Two hydraulic quick couplings sit on the flanks of a demolition robot's middle boom, one on each side. Rubble falls on the boom from above, and a broken coupling stops work. This part protects both.

Datum: the boom's rear pivot; x along the boom, y from its middle plane, z up from its axis.

- Boom: two steel side plates, y = 88 to 100 mm on each side, with straight top edges at z = 64 mm. They can be welded on.
- Couplings: x = 1260 to 1465 mm. With their brackets they reach out to y = 152 mm, and up to z = 35 mm.
- Fitters must reach them from the side with spanners.
- Two gussets of 6 mm plate will be welded under the overhangs, at x = 1275 mm.
- 100 pieces a year.

The danger comes from above and the spanners come from the side, so a flat roof does better than a box. I lay one plate across both side plates. It is 300 mm long, from x = 1230 to 1530 mm, and 340 mm wide. It covers the couplings by 30 mm behind and 65 mm in front, and reaches 18 mm beyond their brackets. Below it 29 mm stay free above the brackets.

Each side overhangs the boom by 70 mm. I choose 8 mm S235, which will dent before it cracks. Whether that thickness is enough for large lumps is to be tested. The gussets stiffen the rear of each overhang.

The corners have a 25 mm radius, so hoses and cables do not catch on them. The plate is only laser-cut, then welded to the boom's top edges and painted with it.

CAD program (build123d, mm):

```python
"""Coupling shield."""

import math
from collections import namedtuple
from build123d import *

BOOM_2_TOP = 64
SHIELD_X = (1230, 1530)
SHIELD_HALF = 170
PLAN = Plane.XY
Eye = namedtuple("Eye", "x y r")  # an outline wraps round this circle; a negative radius is a hollow


def polar(r, degrees, about=(0, 0)):
    return about[0] + r * math.cos(math.radians(degrees)), about[1] + r * math.sin(math.radians(degrees))


def heading(a, b):
    return math.degrees(math.atan2(b[1] - a[1], b[0] - a[0]))


def thick(faces):
    return faces[1] - faces[0]


def trace(nodes, closed=True):
    """Lines and arcs through corners (x, y), rounded corners (x, y, radius) and eyes, anticlockwise."""
    reach = [n.r if isinstance(n, Eye) else 0 for n in nodes]
    ways = []
    for k, a in enumerate(nodes):
        j = (k + 1) % len(nodes)
        ways.append(heading(a, nodes[j]) - math.degrees(math.asin((reach[j] - reach[k]) / math.dist(a[:2], nodes[j][:2]))))
    turns = []
    for k, node in enumerate(nodes):
        enter, leave = ways[k - 1], ways[k]
        if isinstance(node, Eye):
            sweep = (leave - enter) % 360 if node.r > 0 else -((enter - leave) % 360)
            turns.append([polar(node.r, enter - 90 + sweep * f, node) for f in (0, 0.5, 1)])
        elif len(node) == 3:
            sweep = (leave - enter + 180) % 360 - 180
            r = math.copysign(node[2], sweep)
            centre = polar(r, enter + 90, polar(-r * math.tan(math.radians(sweep / 2)), enter, node))
            turns.append([polar(r, enter - 90 + sweep * f, centre) for f in (0, 0.5, 1)])
        else:
            turns.append([tuple(node)])
    edges = []
    for k, turn in enumerate(turns):
        if len(turn) == 3:
            edges.append(Edge.make_three_point_arc(*turn))
        onward = turns[(k + 1) % len(turns)][0]
        if (closed or k < len(turns) - 1) and math.dist(turn[-1], onward) > 1e-4:
            edges.append(Edge.make_line(turn[-1], onward))
    return edges


def contour(*nodes):
    return Face(Wire(trace(nodes)))


def oblong(x, y, length, height, r=0):
    corners = [(x + sx * length / 2, y + sy * height / 2) for sx, sy in ((-1, -1), (1, -1), (1, 1), (-1, 1))]
    return contour(*[(*c, r) if r else c for c in corners])


def pad(face, start, end, plane=PLAN, mode=Mode.ADD):
    extrude(plane.offset(start).from_local_coords(face), amount=end - start, dir=plane.z_dir, mode=mode)


with BuildPart() as part:
    pad(oblong(sum(SHIELD_X) / 2, 0, thick(SHIELD_X), 2 * SHIELD_HALF, 25), BOOM_2_TOP, BOOM_2_TOP + 8)

result = part.part
```
